Between a wrist motor's pinion and the wheel that it drives there is a gap to bridge, with all three axes in one line and 240 mm from first to last. Pinion and wheel have 20 and 100 teeth of module 2.5, and are 22 and 18 mm wide about the same middle plane. The part turns on a ball bearing, 20 × 47 × 14 mm, on a fixed pin that has a 46 mm flange on the motor side, 10.5 mm from that plane. The motor gives 24 N·m at peak, in both directions, and runs at up to 3,300 rpm; oil is present. 600 a year.

The span sets the tooth count: 2.5 × (20 + 2z + 100) / 2 = 240 gives z = 36. The speed at the part is then 3,300 × 20 / 36 = 1,830 rpm.

The tooth force is 24 / 0.025 = 960 N, once on each side, so the bearing carries 1.9 kN. Each tooth is bent both ways in every turn, but over 18 mm of contact the load is light. I still use 16MnCr5, hobbed and case-hardened, for wear. The face is 20 mm wide, between its neighbours' widths, so small axial errors don't shorten either contact by much.

The bearing is pressed into a 46.98 mm bore and sits exactly under the middle of the teeth. On the motor side a lip of 42 mm bore, 3 mm thick, stops its outer ring. The gear can't creep off the other way either, since the pin's 46 mm flange is wider than the lip's bore and stands 0.5 mm from it.

The part in FreeCAD (millimetres):

```python
"""Idler gear. It turns about z; the middle plane of its teeth is at z = 172, and the motor side is toward lower z."""

import math
import FreeCAD as App
import Part
from FreeCAD import Vector


def polar(r, angle):
    return Vector(r * math.cos(math.radians(angle)), r * math.sin(math.radians(angle)), start)


TIGHT = 0.02  # interference of the pressed bearing ring, on the diameter
module, count = 2.5, 36
start, end = 162, 182
thin = 0.04  # this gear's share of the backlash, in modules
chamfer = 0.5
shoulder = 165
tip = module * (count + 2) / 2
bore = 42 / 2
ring = (47 - TIGHT) / 2


def toothed():
    """A spur gear with involute flanks, 20 degrees, a tooth on +x."""
    pitch, root, top = module * count / 2, module * (count / 2 - 1.25), module * (count / 2 + 1.1)
    base = pitch * math.cos(math.radians(20))
    low = max(base, root)
    middle = 0.55 * low + 0.45 * top

    def involute(r):
        a = math.acos(min(base / r, 1))
        return math.tan(a) - a

    def half(r):
        return math.degrees((math.pi / 2 - thin) * module / (2 * pitch) + involute(pitch) - involute(r))

    edges = []
    for k in range(count):
        a = 360 * k / count
        rising = [polar(r, a - half(r)) for r in (low, middle, top)]
        falling = [polar(r, a + half(r)) for r in (top, middle, low)]
        ends = (a + half(low), a + 360 / count - half(low))
        gap = [falling[-1], polar(root, ends[0]), polar(root, ends[1]), polar(low, ends[1])]
        edges.append(Part.Arc(*rising).toShape())
        edges.append(Part.makeLine(rising[-1], falling[0]))
        edges.append(Part.Arc(*falling).toShape())
        edges += [Part.makeLine(p, q) for p, q in zip(gap, gap[1:])]
    return Part.Face(Part.Wire(edges)).extrude(Vector(0, 0, end - start))


# half section (r, z) of the blank
section = [
    (tip - chamfer, start),
    (tip, start + chamfer),
    (tip, end - chamfer),
    (tip - chamfer, end),
    (ring + chamfer, end),
    (ring, end - chamfer),
    (ring, shoulder),
    (bore + chamfer, shoulder),
    (bore, shoulder - chamfer),
    (bore, start + chamfer),
    (bore + chamfer, start),
]
points = [Vector(r, 0, z) for r, z in section]
blank = Part.Face(Part.makePolygon(points + points[:1])).revolve(Vector(0, 0, 0), Vector(0, 0, 1), 360)
# the seam of the blank goes into a tooth space, so that no tooth tip is split
blank.rotate(Vector(0, 0, 0), Vector(0, 0, 1), 180 / count)

result = blank.common(toothed())
Part.show(result)
```
